A chilled storage box that hangs from a rail needs an outer skin over its top and sides, to guard the foam beneath. Sizes run from the box's middle plane, its underside and the skin's front edge. In front the skin slips over a spigot 190.5 wide, with its top 224.5 up, and meets a shoulder 194 x 227. The spigot has an M3 thread in each side, 4.5 back and 113.5 up, whose place may vary by 0.5 along the depth. A bulkhead, also 190.5 wide, has M3 nuts 325 back: at heights 8.5, 113.5 and 218.5 on the left, and 14, 113.5 and 218.5 on the right. A base plate already closes the right side up to 66.6, and its own screw takes the nut at 14. Two mounts, 22 wide and centred 50 either side of the middle, rise through the top from 4 to 75.5 back. The skin carries only handling loads and is wiped with ethanol; 300 are needed a year.

One folded sheet covers the top and both sides without a weld. I use 1.5 mm 5052 aluminium, laser-cut, folded and powder coated. It is 194 mm wide, which leaves the 190.5 mm spigot and bulkhead 0.25 mm a side.

The left wall is 227 mm high; the right one stops at 67 mm, just above the base plate's flange. That also makes the part foldable. As the second bend reaches 90 degrees, a first leg longer than the 194 mm top would cross the punch's plane. The 160 mm right leg, folded first, stays 24 mm clear.

The rear holes are 3.4 mm for M3. The two front ones are 4.2 mm, which takes up the 0.5 mm variation in depth. Two windows, 23 x 78 mm, pass the mounts with 0.5 mm to spare at the sides and in front, and 6 mm behind.

CAD program (FreeCAD, mm):

```python
"""Jacket."""

import math

import FreeCAD as App
import Part
from FreeCAD import Vector

SIDES = (-1, 1)
T = 1.52  # all aluminium sheet, and its inside bend radius
BEND = 2 * T
CLEAR = {2.5: 2.9, 3: 3.4, 4: 4.5}
WIDTH, HEIGHT, DEPTH = 194, 227, 330
SEAM_Z = 67
LAP_SCREW_Z = 14
JACKET_SCREW_Y, JACKET_SCREW_Z = 325, (8.5, HEIGHT / 2, HEIGHT - 8.5)
SIDE_SCREW_Y, SET_HOLE = 4.5, 4.2  # room for the spigot's threads to vary along the depth
WINDOW_W, WINDOW_Y = 23, (3.5, 81.5)
CLAMP_X = 50
JACKET_SCREWS = [(s, LAP_SCREW_Z if s > 0 and z < SEAM_Z else z) for s in SIDES for z in JACKET_SCREW_Z]


def line(x0, z0, x1, z1):
    return Part.LineSegment(Vector(x0, 0, z0), Vector(x1, 0, z1)).toShape()


def bend(side, radius):
    """A quarter circle between the top and the flange on the given side."""
    x, z = WIDTH / 2 - BEND, HEIGHT - BEND
    m = radius * math.sqrt(0.5)
    return Part.Arc(
        Vector(side * (x + radius), 0, z),
        Vector(side * (x + m), 0, z + m),
        Vector(side * x, 0, z + radius),
    ).toShape()


def drill(side, y, z, d):
    """A cutter along x through one side."""
    return Part.makeCylinder(d / 2, 40, Vector(side * WIDTH / 2 - 20, y, z), Vector(1, 0, 0))


def rounded(x0, y0, x1, y1, radius, z, height):
    """A box with round upright corners, by its edges."""
    box = Part.makeBox(x1 - x0, y1 - y0, height, Vector(x0, y0, z))
    upright = [e for e in box.Edges if e.BoundBox.XLength < 0.01 and e.BoundBox.YLength < 0.01]
    return box.makeFillet(radius, upright)


# the folded sheet, seen from the front
outside, inside = WIDTH / 2, WIDTH / 2 - T
flat_x, flat_z = WIDTH / 2 - BEND, HEIGHT - BEND
profile = Part.Wire([
    line(-outside, 0, -outside, flat_z),
    bend(-1, BEND),
    line(-flat_x, HEIGHT, flat_x, HEIGHT),
    bend(1, BEND),
    line(outside, flat_z, outside, SEAM_Z),
    line(outside, SEAM_Z, inside, SEAM_Z),
    line(inside, SEAM_Z, inside, flat_z),
    bend(1, T),
    line(flat_x, HEIGHT - T, -flat_x, HEIGHT - T),
    bend(-1, T),
    line(-inside, flat_z, -inside, 0),
    line(-inside, 0, -outside, 0),
])
jacket = Part.Face(profile).extrude(Vector(0, DEPTH, 0))

cutters = [drill(s, JACKET_SCREW_Y, z, CLEAR[3]) for s, z in JACKET_SCREWS]
cutters += [drill(s, SIDE_SCREW_Y, HEIGHT / 2, SET_HOLE) for s in SIDES]
for s in SIDES:
    cutters.append(rounded(s * CLAMP_X - WINDOW_W / 2, WINDOW_Y[0], s * CLAMP_X + WINDOW_W / 2, WINDOW_Y[1], 0.5,
                           HEIGHT - 2 * T, 3 * T))

result = jacket.cut(cutters)
Part.show(result)
```
